A tracked robot's front axle has to move to tension its belt. Please design the piece that carries it, 20 a year. Datum: axle centre; x towards the robot's middle, z outboard from the floor of the frame's groove.

The groove is a 45° dovetail, 84 mm wide at the floor and 7 mm high, with a 70 mm opening above. Its floor ends at x 65 with 16 mm corner radii and is open at x −50. The frame's outer face is at z 11. Travel is 1.5 mm back and 4 mm forward.

The axle has a 40 mm pilot, six M6 screws on a 52 mm circle (first at 30°) and two 5 mm dowels at radius 26.5, ±120°. Its leads pass beside the pilot on the +x side, out to radius 32. An M5 screw at z 5.5 pulls from the front with 1,000 N. Two M6 cone-pointed screws press up on the lower flank at x 34 and −6, z 5. The place is wet and dusty.

The slide must move under the screw and then stand as firmly as the frame. I mill it from 7075 and anodise it, since its flanks rub and the cone points press on them.

It is 11 mm thick, flush with the frame, so the axle can seat across it. The flanks have 0.05 mm of play. A cone point pushing up on the slanted lower flank drives the slide against the upper flank and down onto the groove's floor, which removes that play.

It runs from x −42 to 54, so it stays inside the groove at both ends of travel. The 14 mm corner chamfers clear the groove's round corners. The M5 thread is 16.5 mm long, and 1,000 N puts about 70 MPa in the screw. A 10 mm notch beside the 40 mm bore reaches to radius 33 for the leads. The dowel holes are reamed 5.02 mm, so the axle's dowels slide in.

CAD program (build123d, mm):

```python
"""Axle slide."""

import math
from functools import cache
from build123d import *

SPINE_T = 19
SLIDE_AT, SLIDE_BACK, SLIDE_FRONT, SLIDE_CORNER, SLIDE_PLAY = 8, 54, 42, 14, 0.05
DOVETAIL_Y = 42
DOVETAIL_H = 7
TENSION_AT = 13.5
PILOT_D = 40
BASE_PCD = 52
DOWEL_R = 26.5
CABLE_R = 27
CABLE_W = 10
DOWEL_SLIP = 0.02  # both dowels are pressed into the axle and slide into this part's holes, which an oversize reamer cuts
THREAD_PITCH = {2: 0.4, 3: 0.5, 4: 0.7, 5: 0.8, 6: 1, 8: 1.25, 12: 1.5}
TAP_DRILL = {2: 1.6, 3: 2.5, 4: 3.3, 5: 4.2, 6: 5, 8: 6.8, 12: 10.5}
DOWN = (Align.CENTER, Align.CENTER, Align.MAX)


def polar(r, angle):
    return r * math.cos(math.radians(angle)), r * math.sin(math.radians(angle))


def ring(pcd, count, start=0):
    return [polar(pcd / 2, start + 360 * k / count) for k in range(count)]


def top(z, points):
    """Places on a face that looks along +Z."""
    return [Pos(x, y, z) for x, y in points]


def facing(at, way):
    return Plane(at, z_dir=way).location


def drill(places, d, depth):
    with Locations(*places):
        Cylinder(d / 2, depth, align=DOWN, mode=Mode.SUBTRACT)


def tap(places, size, depth):
    drill(places, size, depth)
    drill(places, TAP_DRILL[size], depth + 3 * THREAD_PITCH[size])


BASE_BOLTS, BASE_DOWELS = ring(BASE_PCD, 6, 30), [polar(DOWEL_R, s * 120) for s in (-1, 1)]


def rectangles(bounds, mode=Mode.ADD):
    for x0, x1, y0, y1 in bounds:
        with Locations(((x0 + x1) / 2, (y0 + y1) / 2)):
            Rectangle(x1 - x0, y1 - y0, mode=mode)


def keyhole(bore, reach, travel=0):
    """An axle's bore with a notch at its side: the plugs pass the bore, and their leads then lie in the notch."""
    with BuildSketch() as face:
        SlotOverall(bore + travel, bore) if travel else Circle(bore / 2)
        with Locations((reach / 2, 0)):
            SlotOverall(reach, CABLE_W)
    return face.sketch


CABLE_NOTCH = CABLE_R + CABLE_W / 2 + 1
SLIDE_T, SLIDE_NECK, SLIDE_Y = SPINE_T - SLIDE_AT, DOVETAIL_Y - DOVETAIL_H - 0.2, DOVETAIL_Y - 1.4
TENSION_THREAD = 16.5


def slide_outline():
    with BuildSketch() as face:
        rectangles([(-SLIDE_FRONT, SLIDE_BACK, -SLIDE_Y, SLIDE_Y)])
        chamfer(face.vertices(), SLIDE_CORNER)
    return face.sketch


@cache
def make_axle_slide():  # X points to the robot's middle
    outline, bore, flank = slide_outline(), keyhole(PILOT_D, CABLE_NOTCH), DOVETAIL_Y - SLIDE_PLAY
    with BuildPart() as slide:
        extrude(outline, SLIDE_T)
        with BuildSketch(Plane.YZ):
            half = [(flank, 0), (SLIDE_NECK, flank - SLIDE_NECK), (SLIDE_NECK, SLIDE_T)]
            Polygon(*half, *[(-y, z) for y, z in half[::-1]], align=None)
        extrude(amount=SLIDE_BACK, both=True, mode=Mode.INTERSECT)
        extrude(bore, SLIDE_T, mode=Mode.SUBTRACT)
        tap(top(SLIDE_T, BASE_BOLTS), 6, SLIDE_T)
        drill(top(SLIDE_T, BASE_DOWELS), 5 + DOWEL_SLIP, SLIDE_T)
        tap([facing((-SLIDE_FRONT, 0, TENSION_AT - SLIDE_AT), (-1, 0, 0))], 5, TENSION_THREAD)
    return slide.part


result = make_axle_slide()
```
